This is the body that joins everything on a small screwdriving head. Datum: the spindle's axis at the body's underside; y points to the rear.

The 12 mm spindle passes through. Above, at z 20, sits the driver housing, 30 x 28 mm, with M3 threads at (±11, ±10) for 25 mm screws; its 19 mm bearing starts there and needs support under the outer ring. Below hangs a tube with a 13.96 mm spigot, 2 mm high, and M3 screws at (±10, 0).

Two 8 mm guide rods stand at (±11, 25.5), their ends at z 6, tapped M4. A circuit board, 14.5 x 20 mm, its two outer corners rounded to 8 mm, lies at x 24 to 38.5 on a 12 mm M3 standoff at x 28. This standoff and a like one at x -28 each hold a 1.5 mm cover against the underside. The board's cables leave upwards through grommets for 3 mm walls: 6 mm at (21, ±7), 5 mm at (20.5, 0). When raised, a fixed block is 22 mm above datum.

Thrust is 104 N; a knock may add 100 N sideways, 175 mm below. Thirty a year.

Spindle, tube and rods must stay parallel, so one solid block of 6061 holds them all. It is milled from below, then from above, and painted with the fits masked.

The 14 mm bore locates the tube's spigot, clears the spindle by 1 mm and leaves metal under the bearing's outer ring. At the rear a lug, 36 mm wide, carries the rods in seats 14 mm deep. That depth resists the sideways knock, and 6 mm of floor remains for the M4 screws.

Two wings bring the length to 84 mm. The right one has a pocket 17 mm deep for the board, which leaves the 3 mm roof that the grommets need. The left one is hollowed in the same way, which saves weight. In each pocket a 6 mm boss with an M3 thread takes a standoff; the right boss is 1.6 mm shorter for the board. Walls round the pockets are 3 mm.

The housing's screw heads are sunk 3.5 mm, so they don't stand out below.

The model, in FreeCAD:

```python
"""Head base."""

import FreeCAD as App
import Part
from FreeCAD import Vector

Z = Vector(0, 0, 1)
PITCH = {2: 0.4, 2.5: 0.45, 3: 0.5, 4: 0.7, 5: 0.8, 6: 1}
CLEAR = {2: 2.4, 3: 3.4, 4: 4.5, 5: 5.5, 6: 6.6}
RUN_OUT = 3  # pitches of tap hole under a blind thread
LEAD_IN = 0.4
ROD_D = 8
ROD_X = (-11, 11)
ROD_Y = 25.5
ROD_SEAT = 14
BASE_L, BASE_W, BASE_H, BASE_R, BASE_BORE = 84, 28, 20, 12, 14
LUG_W, LUG_REAR, LUG_R = 36, 31.5, 4.5
WING, WING_W, WING_R, WING_DEEP = (17, 39), 22, (3.5, 9), 17  # pockets
WING_POST = 28
WING_POST_D = 6
STANDOFF_L = 12
PCB_T = 1.6
GROMMETS, GROMMET_D, TRIP_LEAD_X, TRIP_GROMMET_D = [(21, 7), (21, -7)], 6, 20.5, 5
CABLE_HOLES = [(x, y, GROMMET_D) for x, y in GROMMETS] + [(TRIP_LEAD_X, 0, TRIP_GROMMET_D)]
HOUSING_HOLES = [(x, y) for x in (-11, 11) for y in (-10, 10)]
HOUSING_SINK = 3.5
QUILL_THREAD = 7
QUILL_HOLES = (-10, 10)


def boss(start, along, d, length, end_d=None):
    """A cylinder, or with end_d a cone, from start."""
    if end_d is None:
        return Part.makeCylinder(d / 2, length, Vector(*start), along)
    return Part.makeCone(d / 2, end_d / 2, length, Vector(*start), along)


def bore(shape, start, along, d, depth, end_d=None):
    return shape.cut(boss(start, along, d, depth, end_d))


def seat(shape, start, along, d, depth):
    """A bore with a lead-in chamfer."""
    shape = bore(shape, start, along, d, depth)
    return bore(shape, start, along, d + 2 * LEAD_IN, LEAD_IN, d)


def tapped(shape, start, along, d, depth):
    """A blind thread and the tap hole under it."""
    shape = bore(shape, start, along, d, depth)
    return bore(shape, start, along, d - PITCH[d], depth + RUN_OUT * PITCH[d])


def round_corners(shape, x, radius):
    """Fillet the upright edges at x and -x."""
    edges = [
        e for e in shape.Edges
        if e.BoundBox.ZLength > 1 and abs(abs(e.CenterOfMass.x) - x) < 0.01
    ]
    return shape.makeFillet(radius, edges)


def wing_pocket(side):
    length = WING[1] - WING[0]
    corner = Vector(side * sum(WING) / 2 - length / 2, -WING_W / 2, 0)
    pocket = Part.makeBox(length, WING_W, WING_DEEP, corner)
    for x, radius in zip(WING, WING_R):
        pocket = round_corners(pocket, x, radius)
    return pocket


base = Part.makeBox(BASE_L, BASE_W, BASE_H, Vector(-BASE_L / 2, -BASE_W / 2, 0))
lug = Part.makeBox(LUG_W, LUG_REAR, BASE_H, Vector(-LUG_W / 2, 0, 0))
base = base.fuse(lug).removeSplitter()
base = round_corners(base, BASE_L / 2, BASE_R)
base = round_corners(base, LUG_W / 2, LUG_R)

for side, post_z in ((-1, STANDOFF_L), (1, STANDOFF_L + PCB_T)):
    base = base.cut(wing_pocket(side))
    post = boss((side * WING_POST, 0, post_z), Z, WING_POST_D, WING_DEEP - post_z)
    base = base.fuse(post).removeSplitter()
    base = bore(base, (side * WING_POST, 0, 0), Z, 3, BASE_H)
base = seat(base, (0, 0, 0), Z, BASE_BORE, BASE_H)
for x, y in HOUSING_HOLES:
    base = bore(base, (x, y, 0), Z, CLEAR[3], BASE_H)
    base = bore(base, (x, y, 0), Z, 6, HOUSING_SINK)
for x in QUILL_HOLES:
    base = tapped(base, (x, 0, 0), Z, 3, QUILL_THREAD)
for x in ROD_X:
    base = seat(base, (x, ROD_Y, BASE_H), -Z, ROD_D, ROD_SEAT)
    base = bore(base, (x, ROD_Y, 0), Z, CLEAR[4], BASE_H)
for x, y, d in CABLE_HOLES:
    base = bore(base, (x, y, WING_DEEP), Z, d, BASE_H - WING_DEEP)

result = base.removeSplitter()
Part.show(result)
```
